In a sputter and carbon coater, stray coating must land on a lining that the operator takes out through the 200 mm wide door opening and scrubs, and this piece protects the chamber's arched roof. The roof has a radius of 115 and meets the side walls, 200 apart, in corners of R12; with depths from the cabinet's front, the room runs from -0.5 to 149, two 76 mm source ports centre on 70 and lean 25° to either side of upright about the arch's axis, and along the crown are an M4 thread at 10, an 8.5 mm light opening at 24 and an M3 thread at 122. It works at down to 2 × 10⁻⁶ mbar and in argon plasma, must not narrow the ports, through which the heads are lifted, and is needed 300 times a year.

Scrubbing and plasma call for stainless steel, polished so that the coating comes off. Sheet of 0.61 mm is enough, because the liner carries only itself: 19,200 mm² × 0.61 × 0.0079 g is about 93 g, which two screws hold.

It is laser cut flat and rolled to an outside radius of 115, so it lies against the roof and takes no room from the sources. It spans 55° to each side. The roof's R12 corners begin at about 59°, and a longer sheet would ride up on them. Its 188 mm width also passes the door opening.

The two source openings are 76 mm along the chamber and about 78 across, so the sheet's edge stays out of the heads' way. Between them 21 mm of sheet remains at the crown. A 10 mm hole clears the light. The front screw hole is 4.5 mm and the rear one 3.4, for the roof's M4 and M3 threads.

The model, in build123d:

```python
"""Roof liner."""

from math import cos, radians, sin, sqrt
from build123d import *

X = Vector(1, 0, 0)
Y = Vector(0, 1, 0)
SIDES = (-1, 1)  # left, right
CUT = Mode.SUBTRACT
CLEAR = {2: 2.4, 3: 3.4, 4: 4.5, 5: 5.5, 6: 6.6, 8: 9}  # clearance holes


def polar(r, angle):
    return r * cos(radians(angle)), r * sin(radians(angle))


ROOM_H = 195
FLOOR = 255
ARCH_R = 115
ARCH_Z = FLOOR + ROOM_H - ARCH_R
SOURCE_A = 25
SOURCE_S = 140
SOURCE_BORE = 76
STAGE_Y = 70
SPUTTER, CARBON = (Pos(0, STAGE_Y, ARCH_Z) * Rot(0, s * SOURCE_A, 0) * Pos(0, 0, SOURCE_S) for s in SIDES)
LAMP_Y, ROOF_SCREWS = 24, ((4, 10), (3, 122))  # size and y
LIGHT_D = 10
LINER_T = 0.61
LINER_Y = (3, 134)
ROOF_LINER_A = 55


def rod(d, z0, z1, places=((0, 0),), mode=Mode.ADD):
    with Locations(*[(x, y, (z0 + z1) / 2) for x, y in places]):
        Cylinder(d / 2, abs(z1 - z0), mode=mode)


def bore(d, z0, z1, places=((0, 0),)):
    rod(d, z0, z1, places, CUT)


def slab(sketch, axis, a, b, mode=Mode.ADD):
    """Extrudes a sketch from a to b along X (drawn in y, z), Y (in x, z) or Z (in x, y)."""
    plane = Plane.YZ.offset(a) if axis == X else Plane.XZ.offset(-a) if axis == Y else Plane.XY.offset(a)
    extrude(plane * sketch, abs(b - a), dir=axis * (1 if b > a else -1), mode=mode)


def course(start, heading, steps, inset=0):
    """Draws flats and bends (positive to the left), inset to the right; gives the two ends."""
    point, right = Vector(*start), lambda h: Vector(*polar(1, h - 90))
    first = point + right(heading) * inset
    for step in steps:
        if isinstance(step, tuple):
            r, angle = step[0] * (1 if step[1] < 0 else -1), step[1]
            centre = point + right(heading) * r
            ThreePointArc(*[centre - right(heading + angle * k) * (r - inset) for k in (0, 0.5, 1)])
            heading += angle
            point = centre - right(heading) * r
        else:
            ahead = point + Vector(*polar(step, heading))
            Line(point + right(heading) * inset, ahead + right(heading) * inset)
            point = ahead
    return first, point + right(heading) * inset


def strip(start, heading, steps, t, inset=0):
    """The section of a sheet of thickness t that lies to the right of a course."""
    with BuildSketch() as sketch:
        with BuildLine():
            for ends in zip(course(start, heading, steps, inset), course(start, heading, steps, inset + t)):
                Line(*ends)
        make_face()
    return sketch.sketch


span, rim = ROOF_LINER_A, sqrt(ARCH_R ** 2 - SOURCE_BORE ** 2 / 4)
with BuildPart() as part:
    slab(strip(polar(ARCH_R, 90 + span), span, [(ARCH_R, -2 * span)], LINER_T), Y, *LINER_Y)
    for source in (SPUTTER, CARBON):  # cut before rolling, so their edges stand square to the sheet
        for reach in (rim - 2, ARCH_R + 1):
            with BuildSketch(Plane(Pos(0, 0, -ARCH_Z) * source).offset(reach - SOURCE_S)):
                Ellipse((SOURCE_BORE / 2 + 1) * reach / rim, SOURCE_BORE / 2)
        loft(mode=CUT)
    bore(LIGHT_D, 0, SOURCE_S, [(0, LAMP_Y)])
    for size, y in ROOF_SCREWS:
        bore(CLEAR[size], 0, SOURCE_S, [(0, y)])

result = part.part
```
